- Closes the upper end of a hollow stalk that carries a spray atomiser under a drone's arm. An electric motor sits inside the stalk.
- The stalk's mouth is a 43.8 mm circle with two flats 32.2 mm apart. It narrows slightly inward.
- A 5 mm round motor lead passes through, 11 mm from the centre, midway between the flats.
- Nothing may stand above the stalk's rim, which swings close under a bracket.
- Spray and wash water come from every side; there is no pressure.
- It must come out by hand for service and stay in by itself when the stalk is folded by 90°.
- 2,000 a year.

A part that seals an odd-shaped mouth, grips a lead and comes out by hand is best made of rubber, so one pressed EPDM plug can do all three without a screw or clip.

It follows the mouth, 44.8 mm round and 33.2 mm across the flats. That is 0.5 mm of squeeze at each side. Pressed rubber of this size varies by about ±0.4 mm across, so with only 0.1 mm at each side a small cap would be 0.2 mm loose, leak and fall out when the stalk is folded; here the smallest still has 0.3 mm at each side. Its sides lean in by 0.6°, but its lower end is still 0.4 mm wider than the mouth at each side, so the lower edge is bevelled by 1 mm to let it start easily.

Its top lies flush with the rim. A plain top would leave fingers nothing to hold, and the cap couldn't be drawn out by hand. So two finger wells are sunk in the top beside the lead's boss, each 18 x 11 mm and 5 mm deep over a 2.5 mm floor, with a 4 mm rib between them to pinch; the rib ends level with the rim. The wells can hold about 2 ml of spray, so fold the stalk to empty them before the cap is drawn.

Beyond the wells the underside is hollow, leaving a 2.5 mm top and a lip of about the same thickness. A solid plug 8 mm deep would be stiff to push in; the lip gives way and presses outward. Along the wells the wall is 3.6 mm thick and gives way into them.

The lead's hole is 4.2 mm for a 5 mm lead. A 9 mm boss carries it through the full 8 mm, so the grip is long enough to stay tight when the lead is pulled sideways. Hole and lead together can vary by about 0.3 mm. That is more than the 0.2 mm of squeeze in a 4.8 mm hole, where a thin lead would sit loose and let water in; the 4.2 mm hole keeps at least 0.5 mm.

The part in build123d (millimetres):

```python
"""Stalk cap. A hollow rubber plug, flush in the stalk's mouth and tight round the lead.
Two finger wells in its top leave a rib to pull it out by.

z points up out of the mouth; the stalk's rim is at z = 16.
"""

from build123d import *

CUT = Mode.SUBTRACT
stalk_flat = 19
stalk_wall = 3.5
stalk_profile = [(25, 16), (25, -18), (18.5, -46), (18.5, -107), (28.5, -127.5), (28.5, -131)]


def outline(points, r=0):
    """A polygon; a third figure in a point is that corner's own radius."""
    with BuildSketch() as sketch:
        Polygon(*[p[:2] for p in points], align=None)
        for p in points:
            if radius := p[2] if len(p) > 2 else r:
                fillet(sketch.vertices().sort_by_distance(p[:2])[0], radius)
    return sketch.sketch


def oblong(x0, x1, y0, y1, r=0):
    return outline([(x0, y0), (x1, y0), (x1, y1), (x0, y1)], r)


def centred(w, h, r=0, x=0, y=0):
    return oblong(x - w / 2, x + w / 2, y - h / 2, y + h / 2, r)


def disc(d, x=0, y=0):
    with BuildSketch() as sketch, Locations((x, y)):
        Circle(d / 2)
    return sketch.sketch


def prism(sketch, start, end, draft=0, plane=Plane.XY):
    """The sketch from start to end along the plane's normal; it leans in by the draft toward end."""
    solid = Solid.extrude(sketch.face(), (0, 0, end - start))
    if draft:
        walls = [f for f in solid.faces() if f.bounding_box().size.Z > 1e-3]
        solid = solid.draft(walls, Plane.XY, draft if end > start else -draft)
    return plane.location * Pos(0, 0, start) * solid


def pad(sketch, start, end, draft=0, plane=Plane.XY, mode=Mode.ADD):
    add(prism(sketch, start, end, draft, plane), mode=mode)


def pocket(sketch, start, end, draft=0, plane=Plane.XY):
    pad(sketch, start, end, draft, plane, CUT)


stalk_lead = (11, 0)

top, flats = stalk_profile[0][1], 2 * (stalk_flat - stalk_wall) + 1.2
with BuildPart() as cap:
    pad(disc(44.8) & centred(60, flats + 1), top, top - 8, 0.6)
    chamfer(cap.edges().group_by(Axis.Z)[0], 1)  # starts it in the mouth
    pocket(disc(39.8) & centred(60, flats - 4.2), top - 8, top - 2.5, 1)
    pad(disc(41) & oblong(-16, 7, -15, 15), top - 2, top - 7.5, 1)  # walls and floor of the finger wells
    pad(disc(9, *stalk_lead), top - 2, top - 8, 1)
    for y in (-13, 2):  # finger wells, with a rib between them to pinch
        pocket(oblong(-14, 4, y, y + 11, 3), top, top - 5, 1)
    pocket(disc(4.2, *stalk_lead), top - 8, top)

result = cap.part
```
